Cables roll in a round room between a robot's fixed base and its turning column, and this cover closes the room's right side against spatter. With heights from the base's underside and angles from the front, the base's rim has a radius of 143.5 mm with M6 threads at 60, 92 and 123°, height 21; a front cover ends at 48°, a post 144 mm wide with foam on its sides closes the rear up to height 192, and above it a wall begins at 168.5°. The column turns at height 232, the foot's top is at 14, and M16 screw heads, 24 mm across and up to height 28, stand at 122 mm both ways from the axis; the cover must come off with the robot standing, and 500 are made a year.

It has to slide out sideways between two screw heads, and that limits its width. A panel from 48.3° to 147° passes them if it is drawn out slightly toward the front, with about 3 mm to spare at the tighter one. Its rear edge presses into the foam on the post.

Above the post the room is still open, so from height 192.5 a narrow band runs on to 168.2°, just short of the wall. It lies far above the screw heads and doesn't hinder the way out.

The cover only keeps dirt out, so 1.5 mm DC01 is enough: laser cut flat with its step and holes, then rolled to an inside radius of 143.6 mm. It reaches from 14.5 to 231 mm, 1 mm under the turning column. Three 6.6 mm holes along the lower edge hold it, and it is painted.

CAD program (CadQuery, mm):

```python
"""Right drum cover."""

import cadquery as cq

CLEAR = {3: 3.4, 4: 4.5, 5: 5.5, 6: 6.6, 8: 9, 10: 11, 12: 13.5, 16: 17.5}
R, T = 143.6, 1.5
LOW, STEP, TOP = 14.5, 192.5, 231
SEAM, GAP = 48, 0.3
SPAN, BAND_SPAN = 147, 168.2
SCREW_Z = 21
SIDE_SCREWS = (60, 92, 123)


def drum_arc(r, t, start, end, z0, z1):
    """A band about the column's axis, between two angles from the front."""
    return (
        cq.Workplane("XZ")
        .moveTo(r, z0)
        .rect(t, z1 - z0, centered=False)
        .revolve(end - start, (0, 0), (0, 1))
        .rotate((0, 0, 0), (0, 0, 1), start - 90)
    )


cover = drum_arc(R, T, SEAM + GAP, SPAN, LOW, STEP).union(
    drum_arc(R, T, SEAM + GAP, BAND_SPAN, STEP, TOP)
)

for angle in SIDE_SCREWS:
    hole = (
        cq.Workplane("YZ", origin=(R - 1, 0, SCREW_Z))
        .circle(CLEAR[6] / 2)
        .extrude(4)
        .rotate((0, 0, 0), (0, 0, 1), angle - 90)
    )
    cover = cover.cut(hole)

result = cover
```
